This housing links two square axes in a robot's wrist: it holds one drive and plugs onto the hub of the joint before. Datum: the drive's axis, and level 0 at its reducer's seat.

Drive, from the front:
- reducer flange 62 × 5 mm, six M2.5 on 53 mm; body 45 mm across, 20 deep, with an O-ring
- stator 40 mm, from −35.5 to −43.5, bonded
- end shield, 38 mm pilot, seated at −50.5, three M2.5 on 49 mm
- snap-on cover, 66 mm across, from −77

Hub of the joint before: axis square to the drive's at −41; 48 mm across, its end 32 mm from the drive's axis. It has a 3 mm dowel 20 mm off centre and four radial M3 threads, 37 mm from the drive's axis. A loose seal ring, bore 55.5 mm and 4 mm thick, sits round the neck's end.

Cables pass from hub to rear. Peak torque at the hub is 11 N m. 100 a year.

A barrel with a side neck would waste most of a billet, so it is cast in A356 by lost wax and only the seats are milled. At 100 a year the wax die is the one tool that it needs.

The barrel is 66 mm across, like the cover. Its front bores step down, 62.4, 47.4, 45, 40.05 and 38 mm, so reducer, O-ring, stator and shield are bored in line in one set-up. Behind the shield it opens to 60 mm.

The neck is 58 mm across and meets the barrel in a 6.4 mm fillet. Its last 4 mm are 55 mm across, as the seal ring's track. A 48 mm socket, 16 mm deep, slips over the hub, and a 3.03 mm hole takes the dowel. Four countersunk M3 screws share 11 / 0.024 = 458 N, or 115 N each.

A 16 mm eye and a 7 mm channel lead the cables past the stator.

CAD program (FreeCAD, mm):

```python
"""Wrist housing."""

import math
import FreeCAD as App
import Part
from FreeCAD import Vector

PITCH = {2.5: 0.45}
TAP_DRILL = {2.5: 2.05}
CLEAR = {3: 3.4}

SEAL_RING_HEIGHT = 4
O_RING_GROOVE = (2.4, 2.2)
O_RING_LEAD = (1, 20)
POST_ANGLE = 60

barrel, neck, neck_z, neck_seat, rear_bore, post_circle, channel_at = 66, 58, -41, 32, 60, 49, 25.5
flange, flange_thick, flange_circle, flange_screws, flange_thread = 62, 5, 53, 6, 2.5
body, body_depth = 45, 20
output_z = 15
hub, hub_height, radial_thread, dowel, dowel_at = 48, 10, 3, (3, 8), [(0, -20)]
motor, stack, rotor_z, bearing_z = 40, 8, -35, -49
crown_z, cover_height = -94, 17

skirt_z = flange_thick + 3.5
skirt_bore = flange + 0.4
mouth_z = skirt_z + 0.5  # where the next link's neck ends
track = neck - 3
hub_top = output_z + hub_height
radial_z = output_z + hub_height / 2
stack_z = rotor_z - 0.5
stack_end = stack_z - stack
waist = motor - 2  # the stator's shoulder and the end shield's pilot
shield_z = bearing_z - 1.5
back_z = crown_z + cover_height  # the seam between a link and its cover

RADIAL_ANGLES = (45, 135, 225, 315)
RADIAL_SINK = 0.3
BOND = 0.05
DOWEL_PLAY = 0.03
BLEND = 6.4
COVER_REBATE, SNAP_GROOVE = (2.2, 5), (1.6, 2, 2.5)  # in a link's rim: wall left and depth; wall left, distance from the seam and width
NECK_EYE = 16
CHANNEL = 7
CENTRE = [(0, 0)]
BASE = App.Placement()


def ring_of(circle, count, start=0):
    angles = [math.radians(start + 360 * k / count) for k in range(count)]
    return [(circle / 2 * math.cos(a), circle / 2 * math.sin(a)) for a in angles]


def rod(d, z0, z1, at=CENTRE, on=BASE):
    """Cylinders between two levels of a plane."""
    rods = []
    for x, y in at:
        cylinder = Part.makeCylinder(d / 2, abs(z1 - z0))
        cylinder.Placement = on * App.Placement(Vector(x, y, min(z0, z1)), App.Rotation())
        rods.append(cylinder)
    return rods


def tapped(thread, z0, z1, at=CENTRE, on=BASE):
    """Blind threads from z0 to z1, drilled two pitches deeper."""
    return (rod(thread, z0, z1, at, on)
            + rod(TAP_DRILL[thread], z1, z1 + math.copysign(2 * PITCH[thread], z1 - z0), at, on))


def reamed(d, z0, z1, at=CENTRE, on=BASE):
    """Blind dowel holes from z0 to z1, drilled 1 deeper."""
    return (rod(d, z0, z1, at, on)
            + rod(round(d - 0.2, 1), z1, z1 + math.copysign(1, z1 - z0), at, on))


def turned(points):
    """A turned piece from its corners (diameter, z); a third number chamfers that corner."""
    corners = [Vector(p[0] / 2, 0, p[1]) for p in points]
    profile = []
    for k, p in enumerate(points):
        corner = corners[k]
        if len(p) > 2:
            for other in (corners[k - 1], corners[(k + 1) % len(corners)]):
                along = other - corner
                along.normalize()
                profile.append(corner + along * p[2])
        else:
            profile.append(corner)
    face = Part.Face(Part.makePolygon(profile + profile[:1]))
    return face.revolve(Vector(0, 0, 0), Vector(0, 0, 1), 360)


# depth, then height; its normal points to the right
SIDE = App.Placement(Vector(0, 0, 0), App.Rotation(Vector(0, 1, 0), Vector(0, 0, 1), Vector(1, 0, 0), "ZXY"))

# Where the joint lies whose hub plugs into the housing's side neck
joint = App.Placement(Vector(neck_seat + hub_top, 0, neck_z),
                      App.Rotation(Vector(0, 0, -1), Vector(0, -1, 0), Vector(-1, 0, 0), "ZXY"))
neck_mouth = neck_seat + hub_top - mouth_z
collar = neck_mouth - SEAL_RING_HEIGHT

# A barrel for one joint's drive, with a neck at right angles for the hub of the joint before
half_turn = App.Placement(Vector(0, 0, 0), App.Rotation(Vector(0, 0, 1), 180))
housing = rod(barrel, back_z, skirt_z, on=half_turn)[0]
housing = housing.fuse(rod(neck, 0, collar, [(0, neck_z)], SIDE)[0])
blend_edges = [e for e in housing.Edges
               if e.BoundBox.XMin > 0 and e.BoundBox.XMax < barrel / 2 + BLEND]
housing = housing.makeFillet(BLEND, blend_edges)

# The seal ring's track, and the socket and screw holes for the hub
housing = housing.fuse(rod(track, collar, neck_mouth, [(0, neck_z)], SIDE)[0])

# The bore that slips over a joint's hub, and the hole of the dowel that clocks it
socket = turned([(0, mouth_z), (hub + 1, mouth_z), (hub, mouth_z + 0.5), (hub, hub_top), (0, hub_top)])
socket.Placement = joint
housing = housing.cut(socket)
for tool in reamed(dowel[0] + DOWEL_PLAY, hub_top, hub_top + dowel[1] / 2 + 0.5, dowel_at, joint):
    housing = housing.cut(tool)

# The countersunk holes of the four screws that hold a neck on its hub
head, hole = 1.12 * radial_thread + RADIAL_SINK, CLEAR[radial_thread] / 2
for a in RADIAL_ANGLES:
    plane = (joint * App.Placement(Vector(0, 0, 0), App.Rotation(Vector(0, 0, 1), a))
             * App.Placement(Vector(0, 0, radial_z), App.Rotation(Vector(0, 1, 0), 90)))
    housing = housing.cut(rod(2 * hole, hub / 2 - 1, neck / 2, on=plane)[0])
    sink = Part.makeCone(hole, head + 0.2, head + 0.2 - hole)
    sink.Placement = plane * App.Placement(Vector(0, 0, neck / 2 - head + hole), App.Rotation())
    housing = housing.cut(sink)

# The rebate and the groove that a cover's barbs snap into
housing = housing.cut(rod(barrel - 2 * COVER_REBATE[0], back_z, back_z + COVER_REBATE[1])[0])
groove_z = back_z + SNAP_GROOVE[1]
housing = housing.cut(rod(barrel - 2 * SNAP_GROOVE[0], groove_z, groove_z + SNAP_GROOVE[2])[0])

# The seats of reducer, O-ring, stator and end shield; they step down from the front, to be bored in one set-up
groove, stator = body + O_RING_GROOVE[0], motor + BOND
mouth = groove + 2 * O_RING_LEAD[0] * math.tan(math.radians(O_RING_LEAD[1]))
housing = housing.cut(turned([
    (0, skirt_z), (skirt_bore, skirt_z), (skirt_bore, 0), (mouth, 0), (groove, -O_RING_LEAD[0]), (groove, -O_RING_GROOVE[1]),
    (body, -O_RING_GROOVE[1], 0.3), (body, -body_depth - 1), (stator, -body_depth - 1, 0.3), (stator, stack_end),
    (waist, stack_end), (waist, shield_z), (rear_bore, shield_z), (rear_bore, back_z), (0, back_z)]))

flange_holes = ring_of(flange_circle, flange_screws)
post_holes = ring_of(post_circle, 3, POST_ANGLE)
for tool in tapped(flange_thread, 0, -6.5, flange_holes) + tapped(2.5, shield_z, shield_z + 6.5, post_holes):
    housing = housing.cut(tool)

housing = housing.cut(rod(CHANNEL, shield_z, neck_z, [(channel_at, 0)])[0])  # cable way past the stator
housing = housing.cut(rod(NECK_EYE, channel_at - CHANNEL / 2 - 0.5, neck_seat, [(0, neck_z)], SIDE)[0])

result = housing.removeSplitter()
Part.show(result)
```
